Needed: 1,800 a year of the beam that joins a folding hinge to a motor housing on a six-rotor spraying drone. Zero is the floor of the hinge's socket, and distances run outward.

- The hinge's socket is round, 30.1 mm across, and ends at 41 mm.
- The housing's socket has the same bore. It begins at 305 mm, and a rubber bush closes it at 343 mm.
- Both sockets are slit and pinched by screws.
- Spring pins, 3 mm thick, come in from above at 20 and 328 mm and end 13.5 mm from the axis. They keep the motor level.
- A coiled bundle of leads and hose, 24 mm across, runs through the middle.
- The rotor lifts at 408 mm with 57 N in hover and 115 N at most.
- Weight should stay below 80 g, and the price low. Spray wets the outside.

Two round sockets and a bundle through the middle ask for a plain tube, 30 mm outside. The pins end 13.5 mm from the axis, so a 1.5 mm wall leaves them flush with the bore, where they can't chafe the leads, and the 27 mm bore clears the bundle.

Aluminium of this size would weigh 124 g, and carbon costs far more. Phenolic laminate comes to about 62 g. The worst free section is at the hinge socket's mouth: 115 N x 367 mm = 42 N m, or 46 N/mm2. What I give up is stiffness, as the motor rises about 10 mm in hover at 7 GPa. That needs a flight test.

The tube is sawn to 343 mm, to fill the space between socket floor and bush. Two 3.2 mm holes go through one wall only, 20 and 328 mm from the hinge end, drilled in one jig so that they line up.

The part in build123d (millimetres):

```python
"""Outer arm. Z runs outward from the hinge end, and +X is up on the drone."""

from build123d import *

MOTOR_R = 775
CLEAR = {2.5: 2.7, 3: 3.2, 4: 4.3, 6: 6.4}  # clearance holes by screw size
HINGE_R = 358
OUTER_FLANGE = 9
TUBE_D, TUBE_WALL = 30, 1.5
PEG_D = 3
HINGE_PEG = 29
CUP_PEG = -80
BUSH_T = 3
NECK_STOP = -62
UP = (Align.CENTER, Align.CENTER, Align.MIN)


def aim(at, way, x=None):
    """A place whose Z axis points the given way."""
    return Location(Plane(origin=at, x_dir=x, z_dir=way))


def rod(at, way, d, length, mode=Mode.ADD):
    with Locations(aim(at, way)):
        Cylinder(d / 2, length, align=UP, mode=mode)


def drill(at, way, d, depth):
    rod(at, way, d, depth, Mode.SUBTRACT)


def tube(d, wall, length):
    with BuildSketch() as ring:
        Circle(d / 2)
        Circle(d / 2 - wall, mode=Mode.SUBTRACT)
    extrude(ring.sketch, length)


TUBE_R = HINGE_R + OUTER_FLANGE
TUBE_L = MOTOR_R + NECK_STOP - BUSH_T - TUBE_R
TUBE_HOLES = (HINGE_PEG - OUTER_FLANGE, MOTOR_R + CUP_PEG - TUBE_R)

with BuildPart() as arm:
    tube(TUBE_D, TUBE_WALL, TUBE_L)
    for z in TUBE_HOLES:
        drill((0, 0, z), (1, 0, 0), CLEAR[PEG_D], TUBE_D)

result = arm.part
```
